A hydraulic flow valve must be held upright above the left top rail of a loader bucket's frame. Datum: the middle of the valve's mounting face, which is vertical and looks outward.

- Valve: 130 mm long, 110 mm high, 50 mm deep, about 5 kg. Two M8 bolts pass through it, 52 mm ahead of and behind the datum and 13 mm below it.
- A plug of 28 mm diameter stands 4 mm proud of the mounting face, 35 mm forward and 30 mm up. It must stay reachable with a key.
- The rail's flat top is 102 mm below the datum. Its outer face is 12.3 mm outward of the mounting face; the holder, apart from its bolts and nuts, must not pass it.
- Shocks of 5 g in any direction.
- Rain, mud and oil.

Yearly need: 400.

The load is small: 5 kg at 5 g is 250 N. A flat S235 plate, 6.35 mm thick, stands on the rail and the valve bolts against it. Sideways shock bends it most at the foot: 250 x 102 / (136 x 6.35² / 6) = 28 MPa.

It is 136 mm wide, 3 mm more than the valve at each end, and 163 mm high, which ends 6 mm above the valve. Its outer face stays 6 mm inside the rail's.

The proud plug would hold the valve off the plate, so a 40 mm window surrounds it. That also lets a key in from outside. The bolt holes are 9 mm for M8.

The top corners are rounded, 16 mm at the rear and 5 mm at the front. The outline is one laser cut with no bends. The plate is welded to the rail and painted with the frame.

The part in CadQuery (millimetres):

```python
"""Valve bracket. The origin is on the plate's outer face, 6.35 mm outward of the datum; x is forward, y up and z toward the valve."""

import cadquery as cq

T6 = 6.35
CLEAR = {8: 9, 10: 11, 12: 13.5, 16: 17.5}  # clearance holes
HEIGHT = 600
VALVE_Z = 702
VALVE_BOLTS = ((-52, -13), (52, -13))
VALVE_PLUG = (35, 30)
VALVE_BRACKET = (136, 163)
VALVE_BRACKET_R = (16, 5)
PLUG_WINDOW = 40

result = (
    cq.Workplane("XY", origin=(0, HEIGHT - VALVE_Z, 0))
    .box(*VALVE_BRACKET, T6, centered=(True, False, False))
    .edges("|Z").edges(">Y").edges("<X").fillet(VALVE_BRACKET_R[0])
    .edges("|Z").edges(">Y").edges(">X").fillet(VALVE_BRACKET_R[1])
    .faces(">Z").workplane(origin=(0, 0, 0))
    .pushPoints(VALVE_BOLTS).hole(CLEAR[8])
    .pushPoints([VALVE_PLUG]).hole(PLUG_WINDOW)
)
```
